Design the shaft that turns the chuck of a hand drill. Distances run back from its front tip.

The chuck's 3/8-24 UNF nut (9.525 mm) travels on it between 0 and 25.4 mm. A pusher stands on the tip, with a 4 mm stem reaching 7 mm in. The frame has 8 mm reamed bearings from 31 to 62 mm and from 79.2 mm on. Between them sits a pinion with an 8 mm bore, which drives the shaft through a 2.5 mm cross pin at 75.2 mm. A 7 mm steel ball takes the thrust, touching the shaft's end at 84 mm.

It carries 150 N of thrust and 1.5 N m. With the chuck wide open, 100 N can act across it, 57 mm ahead of the front bearing. It is greased and oiled, in damp rooms. Quantity: 20,000 yearly.

Bending decides the journal: 100 N at 57 mm on 7.94 mm diameter gives 116 MPa. That is easy for C45 steel, and C45 can also be hardened at the tail. The ball needs this, as 150 N on a 7 mm ball presses at about 3.15 GPa. That leaves no margin, so slight bedding is possible.

I cold form the blank and roll the thread, which runs 28.8 mm, past the nut's last position. The thread is larger than the journal, so the shaft enters its bearings from the front. Journal and tail are ground, with 0.06 mm play in the bores.

The tip has a hole 4.2 mm wide and 8 mm deep, so the pusher's shoulder seats before its stem bottoms. A 5 mm countersink leads the stem in. The cross hole is 2.5 mm, 8.8 mm from the tail, clear of both bearings. The thread stays soft.

The model, in FreeCAD:

```python
"""Spindle."""

import FreeCAD as App
import Part
from FreeCAD import Vector
from math import radians, tan

PIN_D = 2.5
PIN_X = 33.8
FRAME_FRONT = -78
BORE_D = 8
RUN = 0.06
TAIL_X = 25
DRILL_POINT = radians(59)  # half the angle of a drill's point
THREAD_D = 9.525
CHUCK_X = -129.5
JAW_L = 17
JAW_PROUD = 5
STROKE = 11
JAW_X = STROKE / 2 - JAW_PROUD
PUSHER_T = 3
STEM_HOLE_D = 4.2
STEM_HOLE_L = 8
STEM_LEAD_D = 5
SPINDLE_X = CHUCK_X + JAW_X + JAW_L + PUSHER_T
SPINDLE_L, THREAD_L = -TAIL_X - SPINDLE_X, FRAME_FRONT - 2.2 - SPINDLE_X
JOURNAL_R = (BORE_D - RUN) / 2
SPINDLE = [(THREAD_D / 2 - 0.8, 0), (THREAD_D / 2, 0.8), (THREAD_D / 2, THREAD_L), (JOURNAL_R, THREAD_L + 1.2),
           (JOURNAL_R, SPINDLE_L - 0.5), (JOURNAL_R - 0.5, SPINDLE_L)]


def pin(outline):
    """A round piece along Z, from its outline as (radius, height)."""
    points = [(0, outline[0][1]), *outline, (0, outline[-1][1])]
    wire = Part.makePolygon([Vector(r, 0, z) for r, z in points + points[:1]])
    return Part.Face(wire).revolve(Vector(0, 0, 0), Vector(0, 0, 1), 360)


def drilled(diameter, depth):
    """A blind hole along +Z, with the drill's point beyond its depth."""
    hole = Part.makeCylinder(diameter / 2, depth)
    point = Part.makeCone(diameter / 2, 0, diameter / 2 / tan(DRILL_POINT), Vector(0, 0, depth))
    return hole.fuse(point)


stem_lead = Part.makeCone(STEM_LEAD_D / 2, 0, STEM_LEAD_D / 2)

spindle = pin(SPINDLE).cut(drilled(STEM_HOLE_D, STEM_HOLE_L)).cut(stem_lead)
for side in (1, -1):
    pin_hole = Part.makeCylinder(PIN_D / 2, THREAD_D, Vector(0, 0, -PIN_X - SPINDLE_X), Vector(side, 0, 0))
    spindle = spindle.cut(pin_hole)

result = spindle
Part.show(result)
```
